Where an 8 mm tether leaves a sewer crawler's rear connector, something must stop it kinking and keep grit off the cable gland, while other parts take the pull. From the connector's end shoulder, 48 mm across its flat, a 34 mm neck runs back 12 mm; the gland follows, 18 mm across its hexagon flats up to 25.5 mm from the shoulder, its dome ending at 33 mm. The tether is dragged sideways through oily sewage and rubble at −10 to 50 °C, and 150 pieces are needed a year.

The piece must bend with the tether yet stay seated on a metal neck. NBR is flexible and tolerates oil. Compression moulding between one cavity and a core pin keeps the tool simple at 150 a year.

The boot is an 80 mm long hollow cone. Its 34 mm mouth fits the neck, and its 46 mm outside diameter stays within the shoulder. Over the neck the bore narrows by less than 0.2 mm, which is less than moulded rubber varies and too little to grip, so the boot is bonded to the neck with rubber cement. Outside, it narrows to 17 mm at the tip, so it grows more flexible away from the connector.

Inside, the bore tapers from just behind the neck to 9 mm, then closes to 8 mm round the tether. At the end of the gland's hexagon the bore is still about 29 mm wide, against 21 mm across the corners. The wall is 6 mm at the mouth and 4.5 mm at the tip. The bore widens all the way to the mouth, so the core draws out in one piece.

The model, in CadQuery:

```python
"""Tether boot."""

import cadquery as cq

BOOT_L = 80
TETHER_D = 8


def half_section(*points):
    """A profile through (radius, z) points, to be revolved about z."""
    return cq.Workplane("XZ").polyline(points).close()


BOOT_BORE = [(17, 0), (16.9, 13), (4.5, BOOT_L - 6), (TETHER_D / 2, BOOT_L)]


def make_tether_boot():
    return half_section(*BOOT_BORE, (8.5, BOOT_L), (22.5, 12), (23, 0)).revolve(
        360, (0, 0, 0), (0, 1, 0)
    )


result = make_tether_boot()
```
